The fixed mast of a driverless forklift has two channel rails, 130 mm deep, with 62 mm flanges and 14 mm walls, open towards each other, with their backs 734 mm apart; design the piece that joins their tops, flush with them, 150 a year. Take y = 0 at the rails' middle, negative towards the body: the inner mast rises between the rails and reaches y = -153, and a sensor post stands behind y = -230. At full lift a guide roller just below pushes on each rail with 14.3 kN, 83 mm inboard of its web's middle. A channel twists about its shear centre, here 20 mm outboard of that, so the lever is 103 mm and the two rails are twisted in opposite senses with 1.5 kN·m each.

A straight bar between the rails would block the inner mast, so the tie goes round it as a U. Its arms lie against the rails' backs, and its cross-piece runs from y = -164 to -215, 11 mm clear of the moving mast and 15 mm of the post.

The rails' twist bends this U in its own plane. That calls for thick plate: S355, 40 mm. The arms are 43 mm wide and the cross-piece 51 mm. The outer corners are bevelled by only 40 mm each way, which leaves 48 mm across even with the 25 mm inside radius. Bevels of 70 mm would leave 27 mm. If the tie took all of the 1.5 kN·m, that section would see 300 MPa in plain bending, and its tight inside curve would raise this to about 390 MPa, 13% over the yield of 345. With 48 mm it is about 145 MPa. The place to watch is now where the 43 mm arm runs into the curve: 122 MPa in plain bending and at most about 180 MPa with the curve, roughly half the yield. The rails' own stiffness takes part of the twist and lowers this further.

The outline is plasma-cut in one piece, so no weld lies in the corners, and the tie is welded only along the rails.

The part in CadQuery (millimetres):

```python
"""Top tie."""

import cadquery as cq


def mirrored(half):
    """The points of a right half, then those of the left half backwards."""
    return [*half, *[(-x, y) for x, y in half[::-1]]]


BODY_BACK = -180
OUTER_X = 367
TOP_T = 40
TOP_TIE_HALF = 410
TOP_TIE_Y = -215
TIE_T = 16
TIE_R = 25
TIE_IN = BODY_BACK + TIE_T

tie = (
    cq.Workplane("XY")
    .polyline(mirrored([
        (OUTER_X, TIE_IN),
        (OUTER_X, 30),
        (TOP_TIE_HALF, 30),
        (TOP_TIE_HALF, TOP_TIE_Y + 40),
        (TOP_TIE_HALF - 40, TOP_TIE_Y),
    ]))  # the bevels leave 48 across the corners, which carry the rails' twist
    .close()
    .extrude(TOP_T)
)

# inner corners
tie = tie.edges("|Z").filter(lambda e: abs(e.Center().y - TIE_IN) < 0.1).fillet(TIE_R)
# outer corners of the arm ends
tie = tie.edges("|Z").edges("<X or >X").edges(">Y").fillet(10)
# both ends of the bevels
tie = tie.edges("|Z").edges("<Y").fillet(20)
tie = tie.edges("|Z").edges("<X or >X").edges("<Y").fillet(20)

result = tie
```
